A drone's electronics tray, about 0.3 kg, hangs in its hull from one plate, which sees some 120 N in a hard landing, when each of the 2.95 kg craft's four legs takes 300 N. From the hull's axis, the plate rests on four bosses with M3 inserts at radius 59 mm, at ±45° and ±135°, each between two webs 15.2 mm apart; the wall is at 69 mm, and at −45° a rib 4 mm wide stands in from the wall to 65.5 mm. M3 fasteners also join it to pillars at (±24, ±24), to a flight controller on a 30.5 mm square, whose lead comes up through the centre, and to socket carriers at (0, ±38). It must fit one way only, and leave room for leads beside it. Twelve are made a year.

Everything here lies in one plane, so a flat plate routed from 3 mm phenolic laminate does the job, and it insulates. The middle is only 46 × 60 mm, which leaves the sides open for leads.

Four ears, 14 mm wide, run out along the diagonals to radius 68 mm. They have 0.6 mm of play to each web and 1 mm to the wall. One ear has a 5 mm notch for the hull's rib, so the tray can't go in turned round. The notch stops 6 mm from the screw's centre, two screw diameters.

In a hard landing each ear carries 30 N some 25 mm beyond its pillar. That gives 750 N mm on the 10.6 × 3 mm left beside the pillar's screw hole, or 47 MPa, about half of the 100 MPa that phenolic laminate bears in bending. Two tongues, 16 mm wide, hold the socket carriers, and a 20 mm square window passes the controller's lead.

The model, in OpenSCAD:

```openscad
// Deck.

$fn = 96;
eps = 0.01;

azimuths = [-45, 45, 135, 225];                 // front right, rear right, rear left, front left
lead_in = 0.5;
m3_clear = 3.4;
gusset_t = 4;
deck_boss_r = 59;                               // each screw stands two diameters from the deck's edge and its notch
boss_d = 9;
deck_key_r = 65.5;
deck_t = 3;
deck_x = 23;
deck_y = 30;
deck_fillet = 3;
deck_window = 20;
deck_ear_r = 68;                                // the ears reach past the hull's rib
deck_ear_w = 14;
pillar_xy = 24;
phase_y = 38;
deck_tongue_w = 16;
fc_holes = 30.5;
corners = [[1, -1], [1, 1], [-1, 1], [-1, -1]]; // in the order of the rotors

function polar(r, angle) = [r * cos(angle), r * sin(angle)];

pillars = [for (c = corners) c * pillar_xy];
dampers = [for (c = corners) c * fc_holes / 2]; // the speed controller has the same square
deck_ears = [for (a = azimuths) polar(deck_boss_r, a)];
stand_feet = [for (s = [-1, 1]) [0, s * phase_y]];
deck_holes = concat(deck_ears, pillars, dampers, stand_feet);

module slot(length, width) {
    hull()
        for (s = [-1, 1])
            translate([s * (length - width) / 2, 0])
                circle(d = width);
}

module rounded_rectangle(x, y, r) {
    offset(r = r)
        square([x - 2 * r, y - 2 * r], center = true);
}

module deck_outline() {
    difference() {
        // fillets in the inner corners
        offset(r = -deck_fillet)
            offset(delta = deck_fillet) {
                square([2 * deck_x, 2 * deck_y], center = true);
                rounded_rectangle(deck_tongue_w, 2 * phase_y + boss_d + 1, deck_fillet);
                for (angle = [45, -45])
                    rotate(angle)
                        slot(2 * deck_ear_r, deck_ear_w);
            }
        rotate(azimuths[0])
            translate([deck_key_r - lead_in + deck_ear_w / 2, 0])
                slot(deck_ear_w, gusset_t + 2 * lead_in);
        rounded_rectangle(deck_window, deck_window, deck_fillet);
    }
}

module deck() {
    difference() {
        linear_extrude(deck_t)
            deck_outline();
        for (p = deck_holes)
            translate([p[0], p[1], -eps])
                cylinder(d = m3_clear, h = deck_t + 2 * eps);
    }
}

deck();
```
